- Job: the right half of a removable cover round an air-cooled petrol twin in a drone's nose. It guides cooling air and comes off forwards, bonded to its left half, once propeller and exhaust stubs are off.
- Datum: 8 mm ahead of the spinner's tip, on the thrust line; x is negative to the right.
- Left half: joint at x 0, backed inside by two nylon straps 24 mm wide, above and below, from y 215 to 575. Spinner: 143 mm across, ending at y 188.
- Cylinder fins: x −60 to −143, 84 mm square, about y 309.
- Exhaust stub: 25 mm, upright at x −92, y 382; its 58 × 34 mm flange goes in from above.
- Carburettor screws: reached from the side at y 320, z −66.
- Nose-wheel leg: passes down at x 0, y 630.
- Body: starts at y 702, 424 mm wide. The cooling outlet in its side, y 711 to 897, z −42 to 69, must stay open behind the cowl's rear edge. M4 nuts at y 849 (x −70), 817 (x −128), 777 (z 160), 730 (z 112), 728 (z 84), 726 (z −54), 732 (z −98), 752 (z −146).
- Hot muffler inside; a 0.8 mm aluminised glass-cloth mat is stuck in the cowl over and beside it, from x −16 outward, y 228 to 450, above z 70.
- Sun, rain, petrol. 60 a year.

Heat decides the material. Polycarbonate keeps its shape to about 130 °C, where ABS would already be soft, and it forms over a simple tool. The muffler runs hotter than that, so the cowl must not run without its aluminised mat, which throws back the radiant heat. The wall is 1.5 mm, since it carries only air loads.

The shell lies 0.1 mm outside the body's surface, so its rear edge laps over the body and slides off forwards. Eight 4.5 mm holes take the M4 screws.

An 80 × 60 mm inlet beside the spinner feeds the outer part of the cylinder's fins. Below, an opening from y 578 back to the rear edge, 65 mm wide in this half, clears the nose leg and lets air out.

The exhaust opening is a 112 × 42 mm slot, not a round hole: the 58 × 34 mm flange must pass through it, and so must the key for its screws. A 12 mm hole in the side admits a screwdriver to the carburettor. Petrol crazes bare polycarbonate, so petrol-proof paint covers the sheet inside and out, with its edges and holes; it holds off splashes, not a soaking.

CAD program (CadQuery, mm):

```python
"""Right cowl."""

import math
import cadquery as cq

BUTT = 0.08
HULL = [  # y, half width, belly, spine, widest line, fullness above and below it
    (192, 44, -44, 44, 0, 2.0, 2.0),
    (196, 84, -60, 80, 0, 2.3, 2.0),
    (212, 134, -80, 116, 0, 2.8, 2.1),
    (246, 184, -101, 149, 0, 3.1, 2.2),
    (310, 212, -126, 173, 0, 3.3, 2.4),
    (410, 218, -141, 185, 0, 3.3, 2.6),
    (600, 212, -165, 191, 0, 3.2, 2.9),
    (800, 212, -188, 205, 0, 3.2, 3.0),
    (1000, 207, -205, 226, 20, 3.5, 3.0),
    (1200, 194, -201, 218, 40, 3.7, 3.1),
    (1400, 174, -175, 188, 40, 3.3, 3.0),
    (1700, 126, -140, 128, 10, 2.6, 2.6),
    (2000, 82, -134, 84, -10, 2.3, 2.3),
    (2250, 50, -143, 62, -20, 2.3, 2.3),
    (2450, 24, -156, 55, -25, 2.4, 2.4),
    (2560, 9, -162, 55, -25, 2.4, 2.4),
    (2700, 7, -166, 55, -25, 2.4, 2.4),
]
COWL_SPAN = (193, 890, 40)
COWL_WALL = 1.5
COWL_GAP = 0.1
DRAFT = 1.5  # of both halves, from the centre seam
COWL_NOSE, COWL_EDGE = 193.5, [(778, -200), (742, -40), (745, 118), (792, 152), (865, 197), (865, 240)]  # y of its front edge; y, z of its rear edge
COWL_SCREWS = [(849, 70, None), (817, 128, None), (777, None, 160), (730, None, 112), (728, None, 84), (726, None, -54), (732, None, -98), (752, None, -146)]  # y, x or z
INLET = (145, 3, 80, 60, 9)  # x, z, width, height, corner
EXHAUST_HOLE, EXHAUST_NOTCH = (94, 380, 112, 42), (98, 400, 26)  # x, y, length, width; x, y, diameter
COWL_OUTLET = (578, 130, 25)  # under the cowl, round the strut: from y, width, corner
NEEDLE_HOLE = 12  # in the right cowl, for a screwdriver to the carburettor
THROTTLE = (320, -70)  # y, z of the butterfly's shaft


def tan(angle):
    return math.tan(math.radians(angle))


def ease(t):
    t = min(max(t, 0), 1)
    return t * t * (3 - 2 * t)


def bisect(values, limit):
    """How many of the rising values lie at or below the limit."""
    return sum(value <= limit for value in values)


def running_total(steps):
    run = [0]
    for step in steps:
        run.append(run[-1] + step)
    return run


def between(table, y):
    """The row of a table at y, on curves that pass through its rows and never overshoot them."""
    k = min(max(bisect([row[0] for row in table], y) - 1, 0), len(table) - 2)
    rate = lambda i: [(b - a) / (table[i + 1][0] - table[i][0]) for a, b in zip(table[i], table[i + 1])]
    slope = lambda i: rate(min(i, len(table) - 2)) if i in (0, len(table) - 1) else [2 * p * q / (p + q) if p * q > 0 else 0 for p, q in zip(rate(i - 1), rate(i))]
    h = table[k + 1][0] - table[k][0]
    t = (y - table[k][0]) / h
    return [(1 + 2 * t) * (1 - t) ** 2 * a + t * (1 - t) ** 2 * h * p + t * t * (3 - 2 * t) * b + t * t * (t - 1) * h * q for a, b, p, q in zip(table[k], table[k + 1], slope(k), slope(k + 1))][1:]


def section_at(y, steps=400):
    """The left half of the fuselage at y, from belly to spine, as points x + z i."""
    half, belly, spine, mid, above, below = between(HULL, y)
    points = []
    for k in range(steps + 1):
        z = belly + (spine - belly) * ease((1 - math.cos(k * math.pi / steps)) / 2)
        if z > mid:
            swell = max(1 - ((z - mid) / (spine - mid)) ** above, 0) ** (1 / above)
        else:
            swell = max(1 - ((mid - z) / (mid - belly)) ** below, 0) ** (1 / below)
        x = half * swell if 0 < k < steps else 0
        points.append(complex(x, z - tan(DRAFT) * x * (2 * z - spine - belly) / (spine - belly)))
    return points


def outline(y, count=28):
    """A few points of that section, closer together where it curves."""
    fine = section_at(y)
    steps = [b - a for a, b in zip(fine, fine[1:])]
    last = len(steps) - 1
    ratios = [steps[min(k + 1, last)] / steps[max(k - 1, 0)] for k in range(last + 1)]
    turns = [abs(math.atan2(ratio.imag, ratio.real)) / 2 for ratio in ratios]
    run = running_total(abs(step) * (0.003 + turn / abs(step)) ** 0.4 for step, turn in zip(steps, turns))
    spots = [(bisect(run, s := run[-1] * k / count) - 1, s) for k in range(1, count)]
    picked = [(0, 0), *((k, (s - run[k]) / (run[k + 1] - run[k])) for k, s in spots), (last, 1)]
    return [cq.Vector((p := fine[k] + steps[k] * t).real, y, p.imag) for k, t in picked]


def normals(y):
    row = outline(y)
    wide = [cq.Vector(-row[1].x, y, row[1].z), *row, cq.Vector(-row[-2].x, y, row[-2].z)]
    return [(b - a).cross(after - before).normalized() for a, b, before, after in zip(outline(y - 1), outline(y + 1), wide, wide[2:])]


def skin_row(y, out):
    """The section moved outward, square to the skin."""
    return [p + n * out for p, n in zip(outline(y), normals(y))]


def flat_row(y, out):
    """The same in the plane of the section."""
    return [p + cq.Vector(n.x, 0, n.z) * (out / max(n.x**2 + n.z**2, 0.1)) for p, n in zip(outline(y), normals(y))]


def hull_point(y, x=None, z=None):
    """The point of the left side at that z, or of the top at that x."""
    fine = section_at(y)[::-1]
    miss = (lambda p: p.real - x) if z is None else (lambda p: z - p.imag)
    a, b = next((a, b) for a, b in zip(fine, fine[1:]) if miss(b) > 0)
    p = a + (b - a) * (miss(a) / (miss(a) - miss(b)))
    return cq.Vector(p.real, y, p.imag)


def on_hull(y, x=None, z=None):
    """A place on the left skin: z points out of it, x aft."""
    aft = hull_point(y + 2, x, z) - hull_point(y - 2, x, z)
    a, b = (hull_point(y, z=z + d) if x is None else hull_point(y, x=x - d) for d in (-2, 2))
    return cq.Plane(hull_point(y, x, z), aft, aft.cross(b - a).normalized())


def stations(first, last, count):
    """Where the sections of a loft lie: at even steps along the outline, or it would bulge."""
    ys = [first + (last - first) * (k / 600) ** 2 for k in range(601)]
    size = [(y, between(HULL, y)[0] * 1.5) for y in ys]
    run = running_total(math.dist(a, b) for a, b in zip(size, size[1:]))
    spots = [(min(bisect(run, s := run[-1] * k / count) - 1, 599), s) for k in range(count + 1)]
    return [round(ys[k] + (ys[k + 1] - ys[k]) * (s - run[k]) / (run[k + 1] - run[k]), 2) for k, s in spots]


def arch(points):
    ways = [cq.Vector(way, 0, tan(DRAFT)).normalized() * (b - a).Length for way, (a, b) in ((1, points[:2]), (-1, points[-2:]))]
    return cq.Edge.makeSpline(points, tangents=ways, parameters=list(range(len(points))), scale=False)


def hull_rows(span, out):
    ys = stations(*span)
    return [flat_row(y, out) if y in (ys[0], ys[-1]) else skin_row(y, out) for y in ys]


def half_shell(span, outer, inner):
    """The left wall between two surfaces that lie so far outside the fuselage's."""
    wires = [
        cq.Wire.assembleEdges([arch(a), cq.Edge.makeLine(a[-1], b[-1]), arch(b), cq.Edge.makeLine(b[0], a[0])])
        for a, b in zip(hull_rows(span, outer), hull_rows(span, inner))
    ]
    return cq.Workplane(obj=cq.Solid.makeLoft(wires))


def screw_hole(place, diameter):
    return cq.Workplane(place).circle(diameter / 2).extrude(6, both=True)


def inlet():
    x, z, width, height, corner = INLET
    return cq.Workplane("XZ", origin=(x, 290, z)).rect(width, height).extrude(110).edges("|Y").fillet(corner)


def exhaust_opening():
    return (
        cq.Workplane("XY", origin=(*EXHAUST_HOLE[:2], 120))
        .slot2D(*EXHAUST_HOLE[2:])
        .extrude(100)
        .union(cq.Workplane("XY", origin=(*EXHAUST_NOTCH[:2], 120)).circle(EXHAUST_NOTCH[2] / 2).extrude(100))
    )


def cowl_outlet():
    front, width, corner = COWL_OUTLET
    return cq.Workplane("XY", origin=(0, front + 115, -200)).rect(width, 230).extrude(60).edges("|Z").fillet(corner)


def cowl_side_view():
    return (
        cq.Workplane("YZ", origin=(BUTT, 0, 0))
        .polyline([(COWL_NOSE, COWL_EDGE[0][1]), *COWL_EDGE, (COWL_NOSE, COWL_EDGE[-1][1])])
        .close()
        .extrude(240 - BUTT)
        .edges("|X")
        .filter(lambda corner: -100 < corner.Center().z < 180)
        .fillet(24)
    )


cowl = (
    half_shell(COWL_SPAN, COWL_GAP + COWL_WALL, COWL_GAP)
    .intersect(cowl_side_view())
    .cut(inlet())
    .cut(exhaust_opening())
    .cut(cowl_outlet())
)
for at in COWL_SCREWS:
    cowl = cowl.cut(screw_hole(on_hull(*at), 4.5))
cowl = cowl.cut(screw_hole(on_hull(THROTTLE[0], z=THROTTLE[1] + 4), NEEDLE_HOLE))

result = cowl.mirror("YZ")
```
